The deck plate of a transport vehicle needs something to rest on along each end of the body, and a place to be held down.

Distances are from the vehicle's middle, heights from the floor.

- The body's end wall is 2 mm steel sheet with its inner face at 493 mm. It is flat for 360 mm to each side of the centreline, then curves into the corners.
- The deck plate is 3 mm thick, its underside at 363 mm.
- One M4 × 8 screw goes down through the plate at 486.5 mm, 30 mm off the centreline.
- Below 329 mm the end wall has a large opening for wiring, which must stay free.
- Loads on the rollers go into side beams; this piece sees only the plate's edge and the pull of its screw.

The part stays with the body for good and is painted with it. 200 a year.

With so little load, a plain flat bar does the job: 30 × 5 mm in S235, 680 mm long, welded to the inside of the end wall with its top level with the plate's underside. It also stiffens the upper edge of the thin wall.

The length keeps each end 20 mm short of the corner's curve, so the bar touches flat sheet all along and needs no shaping. At 5 mm thick it ends at 358 mm, far above the wiring opening.

The thickness also suits the screw. After the 3 mm plate, 5 mm of its length is left, and all of it finds thread: seven turns of M4. The tapped hole lies 6.5 mm from the wall edge of the bar. Sawing, one drilled hole and a tap are all the work.

The model, in CadQuery:

```python
"""End bearer. The origin is in the middle of its underside, 478 from the vehicle's middle and 358 above the floor; +X points to the end wall."""

import cadquery as cq

BODY_X = 495
SKIN = 2
IN_X = BODY_X - SKIN
END_BEARER_W = 30
END_BEARER_T = 5
END_BEARER_L = 680
DECK_END_SCREW = (486.5, -30)  # outside the end roller, where a driver reaches it

END_BEARER_X = IN_X - END_BEARER_W / 2
END_BEARER_HOLE = (DECK_END_SCREW[0] - END_BEARER_X, DECK_END_SCREW[1])

result = (
    cq.Workplane("XY")
    .rect(END_BEARER_W, END_BEARER_L)
    .extrude(END_BEARER_T)
    .cut(
        cq.Workplane("XY")
        .pushPoints([END_BEARER_HOLE])
        .circle(4 / 2)
        .extrude(END_BEARER_T)
    )
)
```
